A lifting machine is held down at the rear by removable weights, hung side by side on two round rods. This weight is used three times on the right side, 360 a year.

Datum: the point midway between the rods.

- The rods are level, 30 mm in diameter and 152 mm apart fore and aft.
- Three weights fill 105 mm along the rods, between another weight and a collar.
- Ahead, a box wall stands at 232 mm. Above, a steering arm sweeps at 102 mm, and as low as 90 mm when the rear wheel unloads and the arm drops with it. Below, the steered wheel reaches up to 251 mm under the datum. The rear is free.
- Each weight must be between 25 and 35 kg, so that two people can hang it, and must offer a hold for a hand.
- Mass further back is worth more.
- Outdoors, knocked and scraped.

Weight in a thin space calls for a dense, plain material, and grey iron cast in sand gives it with the handhold already in place. Cutting the same shape from 35 mm steel plate would mean long cuts for a part that carries only itself.

Three plates in 105 mm fix the thickness at 35 mm. The outline is 447 mm long at the foot, 375 mm at the top and 328 mm high. It stops 4 mm short of the box wall, 4 mm under the steering arm at its lowest and 9 mm above the wheel's sweep. With the slot and an 8 mm hollow in the back, that is about 4 litres of iron, or 29 kg.

The hand slot is 156 × 26 mm, above the rods and 30 mm behind their middle. The outline and the slot have 2° of draft from a parting line 5 mm below the front face, and the front edges are rounded by 3 mm. The two rod holes are drilled to 31 mm after casting, because cored holes would not keep the 152 mm pitch closely enough to slide on.

CAD program (build123d, mm):

```python
"""Right ballast."""

import math
from build123d import *

BALLAST_T = 35
BALLAST_X, BALLAST_TOP_X, BALLAST_Z = (-1135, -688), -760, (298, 626)
ROD_X = (-992, -840)
ROD_Z = 540
GRIP_AT, GRIP_L, GRIP_W = (-946, 596), 156, 26
BALLAST_RECESS, BALLAST_DRAFT, BALLAST_HOLE, BALLAST_PARTING = 8, 2, 31, BALLAST_T - 5
STEER_X = -938


def less(a, b):
    return a[0] - b[0], a[1] - b[1]


def rounded(points, origin=(0, 0)):
    """A face through corners (x, y) or (x, y, radius), measured from origin."""
    corners, runs = [Vector(*less(p, origin)) for p in points], []
    for i, p in enumerate(corners):
        radius = points[i][2] if len(points[i]) > 2 else 0
        a, b = (corners[i - 1] - p).normalized(), (corners[(i + 1) % len(corners)] - p).normalized()
        half = math.acos(max(-1, min(1, a.dot(b)))) / 2
        reach = radius / math.tan(half)
        runs.append((p + a * reach, p + (a + b).normalized() * (radius / math.sin(half) - radius), p + b * reach) if radius else (p,))
    edges = []
    for run, after in zip(runs, runs[1:] + runs[:1]):
        if len(run) > 1:
            edges.append(Edge.make_three_point_arc(*run))
        if (after[0] - run[-1]).length > 1e-6:
            edges.append(Edge.make_line(run[-1], after[0]))
    face = Face(Wire(edges))
    return face if face.normal_at().Z > 0 else -face


def bore(places, d, length):
    """Round holes in the open part, centred on their places."""
    with Locations(*places):
        Cylinder(d / 2, length, mode=Mode.SUBTRACT)


def ballast_casting(arch):
    """A cast plate with its hollow back on z = 0 and its origin between the rods. arch: cut away for the steered wheel."""
    (rear, front), (low, high), origin = BALLAST_X, BALLAST_Z, (sum(ROD_X) / 2, ROD_Z)
    foot = [(STEER_X - 135, low, 10), (STEER_X - 95, low + 85, 30), (STEER_X + 95, low + 85, 30), (STEER_X + 135, low, 10)] if arch else []
    floor = low + (115 if arch else 28)
    with BuildPart() as plate:
        with BuildSketch(Plane.XY.offset(BALLAST_PARTING), mode=Mode.PRIVATE) as rim:
            add(rounded([(rear, low, 18), *foot, (front, low, 22), (BALLAST_TOP_X, high, 24), (rear, high, 24)], origin))
        with BuildSketch(Plane.XY.offset(BALLAST_PARTING), mode=Mode.PRIVATE) as grip:
            with Locations(less(GRIP_AT, origin)):
                SlotOverall(GRIP_L, GRIP_W)
        for amount in (-BALLAST_PARTING, BALLAST_T - BALLAST_PARTING):
            extrude(rim.sketch, amount=amount, taper=BALLAST_DRAFT)
            extrude(grip.sketch, amount=amount, taper=-BALLAST_DRAFT, mode=Mode.SUBTRACT)
        fillet(plate.faces().sort_by(Axis.Z)[-1].edges(), 3)
        with BuildSketch():
            add(rounded([(rear + 28, floor, 25), (front - 40, floor, 25), (BALLAST_TOP_X - 5, ROD_Z - 36, 25), (rear + 28, ROD_Z - 36, 25)], origin))
        extrude(amount=BALLAST_RECESS, taper=15, mode=Mode.SUBTRACT)
        fillet(plate.faces().filter_by(lambda f: abs(f.center().Z - BALLAST_RECESS) < 1e-3).edges(), 6)
    return plate.part


arch = False

with BuildPart() as plate:
    add(ballast_casting(arch))
    bore([(x - sum(ROD_X) / 2, 0) for x in ROD_X], BALLAST_HOLE, 3 * BALLAST_T)

result = plate.part
```
